- Turns on a robot's waist and carries its upper arm.
- Datum: waist axis and floor of the foot; x forward, z up.
- Below: gear case, top at z = 148, 232 mm across; seven M10 on a 204 mm circle, rear place empty; two 6 mm pins.
- Base: 250 mm opening, rim at z = 208.
- Waist motor: 80 mm square, axis at x = −66, up to z = 285; it lifts out upward.
- Upper arm: barrel 180 mm wide, 208 mm across, axis at x = 130, z = 450; it swings −90° to +150° and needs soft stops just beyond.
- Arm's reducer: pilot 151 mm, sixteen M8 on 168 mm, face at y = 114.
- Arm's cable-side trunnion: 160 mm seat, eight M6 on 173 mm, face at y = −108.
- A 20 mm harness runs from the waist axis to the trunnion.
- Covers: motor hood on the deck at z = 266, four M4; side covers at y = ±152, five M4 on the cable side.
- Peak torques: waist 900 Nm, arm 1,500 Nm. 600 a year.

The arm is held at both ends, so this is a fork: two cheeks 188 mm apart, 4 mm clear of the barrel on each side. I make it as one sand casting in A356, heat treated by the foundry, because turntable, cheeks and cable way are hollow and run into each other.

Each cheek is a shallow box, open to the outside, with a 9 mm floor and 7.3 mm walls. It narrows toward its mouth by 1.1 mm a side, so a core has to form it. Reducer and cables are reached from the side. Crossed ribs stiffen the floor under the reducer's seat.

Waist torque pushes one cheek forward and the other back. A hollow beam between them resists this, and its top carries the rear pair of buffers. The front pair sits on a seat sloped at 50°, square to the arm as it lands. Both have 14 mm of wall for their M8 threads.

The 244 mm neck runs 3 mm clear of the base's opening, and the table 2 mm above its rim. An opening behind the beam lets the motor out.

The model, in FreeCAD:

```python
"""Shoulder."""

import math
import FreeCAD as App
import Part
from FreeCAD import Vector


class Cut:
    """A machined feature, cut from `side`. It opens at `level` on that axis, at `spots` in the other two coordinates.
    A face (oblong) or land (round) takes `depth` of stock off down to the level; all others go `depth` below it."""

    def __init__(self, name, kind, side, level, spots, size, depth, lean=0):
        self.name = name
        self.kind = kind  # face, land, bore, seat (a fitting bore with a lead-in), ream, tap, tap through
        self.side = side
        self.level = level
        self.spots = spots
        self.size = size
        self.depth = depth
        self.lean = lean  # of a hole from above, toward +x


class Cycloid:
    """Lengths are counted from the carrier's face."""

    def __init__(self, flange, pcd, bolts, bolt, pilot, flange_from):
        self.flange = flange
        self.pcd = pcd
        self.bolts = bolts
        self.bolt = bolt
        self.pilot = pilot
        self.flange_from = flange_from


def ring(pcd, count, start=0.0, centre=(0, 0)):
    turns = [math.radians(start + 360 * k / count) for k in range(count)]
    return [(centre[0] + pcd / 2 * math.cos(t), centre[1] + pcd / 2 * math.sin(t)) for t in turns]


def grid(us, vs):
    return [(u, v) for u in us for v in vs]


def both(v):
    return (-v, v)


PITCH = {3: 0.5, 4: 0.7, 5: 0.8, 6: 1.0, 8: 1.25, 10: 1.5, 12: 1.75}
TAP_DRILL = {3: 2.5, 4: 3.3, 5: 4.2, 6: 5.0, 8: 6.8, 10: 8.5, 12: 10.2}
SIDES = {"+Y": -90, "-Y": 90, "+Z": 0, "-Z": 180}  # turn about x that points z out of the side
MIDDLE = [(0, 0)]
STOCK = 2  # on cast faces that are machined
DRAFT = math.tan(math.radians(1.3))
LEAD_IN = 0.5
J2_AT = (130, 450)
CYCLOIDS = {
    "J1": Cycloid(222, 204, 8, 10, 182, 22),
    "J2": Cycloid(183, 168, 16, 8, 151, 27),
}
BUFFER_STUD = 8
ZERO_PIN = 5
BASE_TOP = 208
J1_ZERO = (139, 0)
GEAR_CASE_D = 232
GEAR_CASE_TOP = 148
NECK, NECK_Z, TABLE_Z, DECK_Z = 122, GEAR_CASE_TOP - 3, BASE_TOP + 2, 266
NECK_DOWEL_TURN = 67.5
NECK_DOWELS = ring(CYCLOIDS["J1"].pcd, 2, NECK_DOWEL_TURN)
TURNTABLE = [(0, NECK_Z - STOCK), (NECK, NECK_Z - STOCK), (NECK, TABLE_Z), (149, TABLE_Z), (149, 238, 3), (141, 244, 8), (134, 420), (0, 420)]
TURNTABLE_ROOM = [(0, 130), (90, 130), (90, 174, 3), (114, 180, 5), (114, 219, 3), (131, 221, 6), (131, DECK_Z - 9, 6), (0, DECK_Z - 9)]
RAMP = [(-150, 436, 155), (-230, 352, 96)]
SHOULDER_CHEEK = [(*J2_AT, 110), (64, 335, 87)]
SHOULDER_GAP, SHOULDER_SEAM, SHOULDER_WALL, SHOULDER_BLEND = 94, 152, 8, 5
CHEEK_RIBS, CHEEK_RIB_Y = [[(142, 351, 5), (8, 277, 5)], [(48, 393, 5), (104, 265, 5)]], 144  # crossed, under the J2 reducer
SHOULDER_BLOCK = (-58, 48, -149.5, 149.5, TABLE_Z + 1, 262)
REAR_RIM, REAR_RIM_TOP, REAR_RIM_SPAN = 166, 236, [(0, 0), (-100, 108), (-190, 55), (-190, -55), (-100, -108)]
SHOULDER_PAD = [(149, 558, 3), (111, 558, 3), (111, 548, 3), (149, 548, 3)]
SHOULDER_STOP = [(89, 550, 3), (57, 550, 3), (57, 525, 3), (89, 535, 3)]
SHOULDER_COVER_SCREWS = [(130, 550), (229, 438), (126, 287), (-8, 306), (36, 484)]
HOOD_SCREWS = grid([-117], both(52)) + grid([-19], both(77))
BRIDGE, BRIDGE_TOP, BUFFER_WALL = (-4, 40), 305, 14  # a hollow beam ties the cheeks together and carries the rear buffers
J2_REAR_BUFFERS = grid([sum(BRIDGE) / 2], both(40))
J2_FRONT_SEAT, J2_FRONT_LEAN, J2_FRONT_BUFFERS, J2_FRONT_HALF = (124, 257), 50, both(25), 50  # square to the arm as it lands
J2_ZERO = (96, 0)  # from the axis, with the arm upright
CARRIER_Y = 87
CASE_SEAT = CARRIER_Y + CYCLOIDS["J2"].flange_from
TRUNNION = (160, 108)  # bore in the cheek, and how far out the flange lies
TRUNNION_SCREWS = (6, 8)
TRUNNION_FLANGE = 12
CLIP_Y, CLIP_AT = -112, (48, 326)


def at(side, level, spot=(0, 0)):
    """The place on the face that looks toward `side`, with z pointing out of it."""
    u, v = spot
    origin = Vector(u, level, v) if side[1] == "Y" else Vector(u, v, level)
    return App.Placement(origin, App.Rotation(Vector(1, 0, 0), SIDES[side]))


def placed(shape, place):
    return shape.transformed(place.toMatrix())


def turned(profile):
    """Revolves (r, z) corners about z; a third number rounds that corner."""
    corners = [Vector(corner[0], 0, corner[1]) for corner in profile]
    spans = []
    for k, corner in enumerate(profile):
        p = corners[k]
        if len(corner) == 2:
            spans.append((p, None, p))
            continue
        radius = corner[2]
        back = (corners[k - 1] - p).normalize()
        ahead = (corners[(k + 1) % len(corners)] - p).normalize()
        half = back.getAngle(ahead) / 2
        reach = radius / math.tan(half)
        middle = p + (back + ahead).normalize() * (radius / math.sin(half) - radius)
        spans.append((p + back * reach, middle, p + ahead * reach))
    edges = []
    for (start, middle, end), following in zip(spans, spans[1:] + spans[:1]):
        if middle is not None:
            edges.append(Part.Arc(start, middle, end).toShape())
        edges.append(Part.LineSegment(end, following[0]).toShape())
    return Part.Face(Part.Wire(edges)).revolve(Vector(0, 0, 0), Vector(0, 0, 1), 360)


def rod(side, spot, d, start, end):
    """A cylinder along the axis of `side`, from one level to another."""
    return placed(Part.makeCylinder(d / 2, abs(end - start)), at(side, start, spot))


def block(x0, x1, y0, y1, z0, z1, radius=0, along=None):
    """A box, with all its edges rounded, or those along one axis."""
    body = Part.makeBox(x1 - x0, y1 - y0, z1 - z0, Vector(x0, y0, z0))
    if radius:
        edges = [e for e in body.Edges if along is None or e.tangentAt(e.FirstParameter).cross(along).Length < 1e-6]
        body = body.makeFillet(radius, edges)
    return body


def outline(circles, y):
    """The band drawn anticlockwise round circles (x, z, r) in the plane at y."""
    pairs = list(zip(circles, circles[1:] + circles[:1]))
    turns = [math.atan2(z1 - z0, x1 - x0) - math.acos((r0 - r1) / math.hypot(x1 - x0, z1 - z0)) for (x0, z0, r0), (x1, z1, r1) in pairs]

    def on(circle, turn):
        return Vector(circle[0] + circle[2] * math.cos(turn), y, circle[1] + circle[2] * math.sin(turn))

    edges = []
    for k, (circle, following) in enumerate(pairs):
        start, end = turns[k - 1], turns[k]
        middle = start + ((end - start) % math.tau) / 2
        edges.append(Part.Arc(on(circle, start), on(circle, middle), on(circle, end)).toShape())
        edges.append(Part.LineSegment(on(circle, end), on(following, end)).toShape())
    return Part.Wire(edges)


def swell(circles, rows):
    """A band lofted through rows (y, inset)."""
    sections = [outline([(x, z, r - inset) for x, z, r in circles], y) for y, inset in rows]
    return Part.makeLoft(sections, True, True)


def boss(circles, start, end, side=1):
    """An outline that rises from one y to another with the pattern's draft."""
    return swell(circles, [(side * start, 0), (side * end, (end - start) * DRAFT)])


def cut_room(cut):
    """What one cut takes away, with its level on z = 0."""
    if cut.kind == "face":
        w, h = cut.size
        return block(-w / 2, w / 2, -h / 2, h / 2, 0, cut.depth + 0.5, 10, Vector(0, 0, 1))
    r, floor = cut.size / 2, -cut.depth
    if cut.kind == "land":
        return Part.makeCylinder(r, cut.depth + 0.5)
    if cut.kind == "seat":
        return turned([(0, floor), (r, floor), (r, -LEAD_IN), (r + LEAD_IN, 0), (0, 0)])
    if cut.kind in ("tap", "ream"):
        pilot, end = (TAP_DRILL[cut.size] / 2, floor - 2 * PITCH[cut.size]) if cut.kind == "tap" else (r - 0.1, floor - 0.5)
        return turned([(0, end - 0.6 * pilot), (pilot, end), (pilot, floor), (r, floor), (r, 0), (0, 0)])
    return Part.makeCylinder(r, cut.depth, Vector(0, 0, floor))


def cut_places(cut):
    lean = App.Placement(Vector(0, 0, 0), App.Rotation(Vector(0, 1, 0), cut.lean))
    return [at(cut.side, cut.level, spot) * lean for spot in cut.spots]


def machine(piece, cuts):
    """Takes the cuts out of the piece."""
    for cut in cuts:
        room = cut_room(cut)
        piece = piece.cut([placed(room, place) for place in cut_places(cut)])
    return piece


def buffer_threads(level, spots, lean=0):
    return Cut("buffer threads", "tap through", "+Z", level, spots, BUFFER_STUD, BUFFER_WALL, lean)


def case_bolts(joint, centre=(0, 0)):
    return ring(CYCLOIDS[joint].pcd, CYCLOIDS[joint].bolts, 180, centre)


def cheek_cuts(joint, centre, gap):
    """A fork's seats: the reducer's case in one cheek, the trunnion in the other."""
    gear, seat, (bore, flange) = CYCLOIDS[joint], CASE_SEAT, TRUNNION
    screw, screws = TRUNNION_SCREWS
    return [
        Cut("reducer face", "land", "+Y", seat, [centre], gear.flange + 3, STOCK),
        Cut("reducer seat", "seat", "+Y", seat, [centre], gear.pilot, seat - gap + 1),
        Cut("reducer threads", "tap through", "+Y", seat, case_bolts(joint, centre), gear.bolt, seat - gap),
        Cut("trunnion face", "land", "-Y", -flange, [centre], bore + 2 * TRUNNION_FLANGE + 2, STOCK),
        Cut("trunnion seat", "seat", "-Y", -flange, [centre], bore, flange - gap + 1),
        Cut("trunnion threads", "tap through", "-Y", -flange, ring(bore + TRUNNION_FLANGE + 1, screws, 35, centre), screw, flange - gap),
    ]


J2_FRONT = App.Placement(Vector(J2_FRONT_SEAT[0], 0, J2_FRONT_SEAT[1]), App.Rotation(Vector(0, 1, 0), J2_FRONT_LEAN))
SHOULDER_CUTS = [
    Cut("neck face", "land", "-Z", NECK_Z, MIDDLE, 2 * NECK + 4, STOCK),
    Cut("gear case recess", "bore", "-Z", NECK_Z, MIDDLE, GEAR_CASE_D + 2, GEAR_CASE_TOP - NECK_Z),
    Cut("reducer threads", "tap", "-Z", GEAR_CASE_TOP, case_bolts("J1")[1:], 10, 21),
    Cut("dowel holes", "ream", "-Z", GEAR_CASE_TOP, NECK_DOWELS, 6, 9),
    Cut("cover face", "face", "+Y", SHOULDER_SEAM, [(108, 404)], (280, 330), STOCK),
    Cut("cover face", "face", "-Y", -SHOULDER_SEAM, [(108, 404)], (280, 330), STOCK),
    *cheek_cuts("J2", J2_AT, SHOULDER_GAP),
    Cut("J1 zero pin hole", "ream", "-Z", TABLE_Z, [J1_ZERO], ZERO_PIN, 36),
    Cut("J2 zero pin hole", "ream", "+Y", CASE_SEAT + STOCK, [(J2_AT[0] + J2_ZERO[0], J2_AT[1] + J2_ZERO[1])], ZERO_PIN, CASE_SEAT + STOCK - SHOULDER_GAP),
    Cut("cover threads", "tap", "-Y", -SHOULDER_SEAM, SHOULDER_COVER_SCREWS, 4, 10),
    Cut("clip seat", "land", "-Y", CLIP_Y, [CLIP_AT], 17, STOCK),
    Cut("clip thread", "tap", "-Y", CLIP_Y, [CLIP_AT], 5, 10),
    Cut("hood threads", "tap", "+Z", DECK_Z, HOOD_SCREWS, 4, 12),
    buffer_threads(BRIDGE_TOP, J2_REAR_BUFFERS),
    buffer_threads(J2_FRONT_SEAT[1], grid(J2_FRONT_SEAT[:1], J2_FRONT_BUFFERS), J2_FRONT_LEAN),
    Cut("transport threads", "tap through", "+Z", SHOULDER_BLOCK[5], grid([-42], both(141)), 8, SHOULDER_BLOCK[5] - TABLE_Z),
    Cut("rim threads", "tap through", "+Z", REAR_RIM_TOP, grid([-156], both(11)) + grid([-146], both(56)), 8, REAR_RIM_TOP - TABLE_Z),
    Cut("pad threads", "tap through", "+Z", 561, grid((115, 145), [140]), 5, 11),
    Cut("stop thread", "tap", "+Z", 553, [(62, 116)], 6, 12),
]


def join_cheek(body, side):
    """Adds a cheek and blends the edges where it meets the turntable outside the gap."""
    cheek = boss(SHOULDER_CHEEK, SHOULDER_GAP - 20, SHOULDER_SEAM + STOCK, side)
    old_edges = Part.makeCompound(body.Edges + cheek.Edges)
    body = body.fuse(cheek).removeSplitter()
    blends = []
    for edge in body.Edges:
        if edge.Length < 1e-6 or max(side * corner.Y for corner in edge.Vertexes) <= SHOULDER_GAP:
            continue
        middle = edge.valueAt((edge.FirstParameter + edge.LastParameter) / 2)
        if old_edges.distToShape(Part.Vertex(middle))[0] > 0.01:
            blends.append(edge)
    return body.makeFillet(SHOULDER_BLEND, blends)


def shoulder_body():
    body = turned(TURNTABLE)
    body = body.cut(swell(RAMP, [(y, -abs(y) * DRAFT) for y in (-160, 0, 160)])).removeSplitter()
    for side in both(1):
        body = join_cheek(body, side)
    body = body.fuse(block(*SHOULDER_BLOCK, 3)).removeSplitter()
    height = REAR_RIM_TOP - TABLE_Z
    span = [Vector(x, y, TABLE_Z) for x, y in REAR_RIM_SPAN]
    wedge = Part.Face(Part.makePolygon(span + span[:1])).extrude(Vector(0, 0, height))
    rim = Part.makeCylinder(REAR_RIM, height, Vector(0, 0, TABLE_Z)).common(wedge)
    body = body.fuse(rim).removeSplitter()
    body = body.fuse(boss(SHOULDER_PAD, SHOULDER_GAP - 2, SHOULDER_SEAM - 2)).removeSplitter()
    body = body.fuse(boss(SHOULDER_STOP, SHOULDER_GAP - 2, 124)).removeSplitter()
    body = body.cut(block(-300, 300, -SHOULDER_GAP, SHOULDER_GAP, DECK_Z, 700, 3, Vector(1, 0, 0)))
    body = body.fuse(block(*BRIDGE, *both(SHOULDER_GAP + 1), DECK_Z - 5, BRIDGE_TOP, 2, Vector(0, 1, 0))).removeSplitter()
    body = body.fuse(placed(block(-23, 23, *both(J2_FRONT_HALF), -BUFFER_WALL, 0, 2, Vector(0, 1, 0)), J2_FRONT)).removeSplitter()
    return body.cut(placed(block(-40, 60, *both(J2_FRONT_HALF), 0, 40), J2_FRONT))


def shoulder_rooms():
    floor = SHOULDER_GAP + SHOULDER_WALL + 1
    bore, flange = TRUNNION
    hollow = [(x, z, r - SHOULDER_WALL) for x, z, r in SHOULDER_CHEEK]

    reducer_room = boss(hollow, floor, SHOULDER_SEAM + 30)
    reducer_room = reducer_room.makeFillet(4, [e for e in reducer_room.Edges if abs(e.CenterOfMass.y - floor) < 0.01])
    reducer_room = reducer_room.cut(rod("+Y", J2_AT, 2 * hollow[0][2] + 4, floor - 1, CASE_SEAT + STOCK))
    reducer_room = reducer_room.cut([boss(rib, floor - 1, CHEEK_RIB_Y) for rib in CHEEK_RIBS])
    reducer_room = reducer_room.fuse(rod("+Y", J2_AT, CYCLOIDS["J2"].pilot - 2 * STOCK, SHOULDER_GAP - 5, SHOULDER_SEAM)).removeSplitter()

    turntable_room = turned(TURNTABLE_ROOM)
    turntable_room = turntable_room.fuse(block(BRIDGE[0] + 9, BRIDGE[1] - 9, *both(SHOULDER_GAP - 1), DECK_Z - 20, BRIDGE_TOP - BUFFER_WALL, 5))
    turntable_room = turntable_room.cut([boss(SHOULDER_CHEEK, SHOULDER_GAP, SHOULDER_SEAM, side) for side in both(1)])
    turntable_room = turntable_room.cut(placed(block(-40, 60, *both(J2_FRONT_HALF + 8), -BUFFER_WALL, 40), J2_FRONT))

    cable_room = boss(hollow, floor, SHOULDER_SEAM + 30, -1)
    cable_room = cable_room.makeFillet(4, [e for e in cable_room.Edges if abs(e.CenterOfMass.y + floor) < 0.01])
    cable_room = cable_room.cut([rod("-Y", spot, 13, 1 - floor, -SHOULDER_SEAM - STOCK) for spot in SHOULDER_COVER_SCREWS])
    cable_room = cable_room.cut(rod("-Y", J2_AT, bore + 2 * TRUNNION_FLANGE, 1 - floor, -flange - STOCK))
    cable_room = cable_room.cut(rod("-Y", CLIP_AT, 14, 1 - floor, CLIP_Y - STOCK))
    upright = Vector(0, 0, 1)
    for room in [
        rod("-Y", J2_AT, bore - 2 * STOCK, 5 - SHOULDER_GAP, -SHOULDER_SEAM),
        block(-6, 46, -130, -floor - 0.5, 232, 312, 8),  # cable way up into the cheek
        turntable_room,
        block(-110, -30, -44, 44, 131, DECK_Z + 9, 12, upright),  # J1 motor
        block(-87, -22, -58, 58, 132, DECK_Z - 12, 6, upright),
        block(-92, -21, -69, 69, DECK_Z - 15, DECK_Z + 10, 8, upright),
    ]:
        cable_room = cable_room.fuse(room)
    return [reducer_room, cable_room.removeSplitter()]


casting = shoulder_body()
for room in shoulder_rooms():
    casting = casting.cut(room)
casting = machine(casting, SHOULDER_CUTS)

result = casting.removeSplitter()
Part.show(result)
```
